In a robot's base, two bridge plates carry casters halfway up, and a top plate carries the body. Three of these parts stand on each bridge, under the top plate.

- The distance from the bridge plate's upper face to the top plate's underside is 116 mm.
- From below, a fixed M8 stud comes through a 9 mm hole in the bridge and stands 11 mm above it. The part must clamp the bridge down on the piece that carries this stud.
- From above, an M6 screw comes through the 4 mm top plate, on the same axis.
- A battery slides past, with its side 15 mm from that axis.
- Body and a leaning visitor press down with 830 N in all. Assume that one part may have to take it alone.
- 120 a year, fitted with hand tools.

This part is a nut and a spacer in one. It is screwed on the stud and has to be tightened, so it needs flats for a spanner. Hexagon bar in 6061-T6 brings them along its whole length. I saw it, face it to 116 mm and tap M8 below and M6 above, each 15 mm deep, which is 4 mm more than the stud needs.

I take 16 mm across flats. That leaves 4 mm of wall round the M8 thread, and the corners reach 9.2 mm from the axis, clear of the battery. On the bridge, outside the 9 mm hole, about 158 mm² bears. If one pillar took all 830 N, that would be 5 MPa. The length matters more than the strength: all six must be equal, or the top plate is drawn out of flat.

The part in build123d (millimetres):

```python
"""Upper pillar."""

from build123d import *

X, Y, Z = Vector(1, 0, 0), Vector(0, 1, 0), Vector(0, 0, 1)
SLOT_LOW = 225
PLATE = 4
TOP_PLATE_Z = SLOT_LOW - PLATE
WHEEL_D = 170
AXLE_FLATS = 14
AXLE_Z = WHEEL_D / 2
CARRIER = (36, 46, 24)
CAP = (*CARRIER[:2], 8)
CAP_Z = AXLE_Z + AXLE_FLATS / 2
BRIDGE_Z = CAP_Z + CAP[2]
BRIDGE = 5
BRIDGE_TOP = BRIDGE_Z + BRIDGE
PILLAR_FLATS = 16
END_TAP = 15
PITCHES = {2: 0.4, 3: 0.5, 4: 0.7, 5: 0.8, 6: 1, 8: 1.25}


def at(point, way=Z, along=None):
    """A place whose z points the given way."""
    way = Vector(way).normalized()
    return Plane(Vector(point), along or (Y if abs(way.X) > 0.9 else X - way * way.X), way).location


def chamfered(corners):
    """Corners (r, z) or (r, z, chamfer) as plain points."""
    points = []
    for k, (r, z, *c) in enumerate(corners):
        here = Vector(r, z)
        near = [Vector(*corners[(k + step) % len(corners)][:2]) for step in (-1, 1)]
        points += [here + (n - here).normalized() * c[0] for n in near] if c else [here]
    return [(p.X, p.Y) for p in points]


def turned(*corners, place=Location(), mode=Mode.ADD):
    """Revolves a half section about the place's z."""
    plane = Plane(place)
    with BuildSketch(Plane(plane.origin, plane.x_dir, -plane.y_dir)) as half:
        Polygon(*chamfered(corners), align=None)
    revolve(half.sketch, Axis(plane.origin, plane.z_dir), mode=mode)


def peg(point, way, d, length, mode=Mode.ADD):
    with Locations(at(point, way)):
        Cylinder(d / 2, length, align=(Align.CENTER, Align.CENTER, Align.MIN), mode=mode)


def hole(point, way, d, depth):
    peg(point, way, d, depth, Mode.SUBTRACT)


def drilled(point, way, d, depth):
    """A blind hole that ends in the drill's point."""
    turned((0, 0), (d / 2, 0), (d / 2, depth), (0, depth + 0.3 * d), place=at(point, way), mode=Mode.SUBTRACT)


def tapped(point, way, d, depth):
    """A blind thread; the drill goes three pitches deeper."""
    drilled(point, way, round(d - PITCHES[d], 1), depth + 3 * PITCHES[d])
    hole(point, way, d, depth)


high = TOP_PLATE_Z - BRIDGE_TOP
with BuildPart() as pillar:
    with BuildSketch():
        RegularPolygon(PILLAR_FLATS / 2, 6, major_radius=False)
    extrude(amount=high)
    tapped((0, 0, 0), Z, 8, END_TAP)
    tapped((0, 0, high), -Z, 6, END_TAP)

result = pillar.part
```
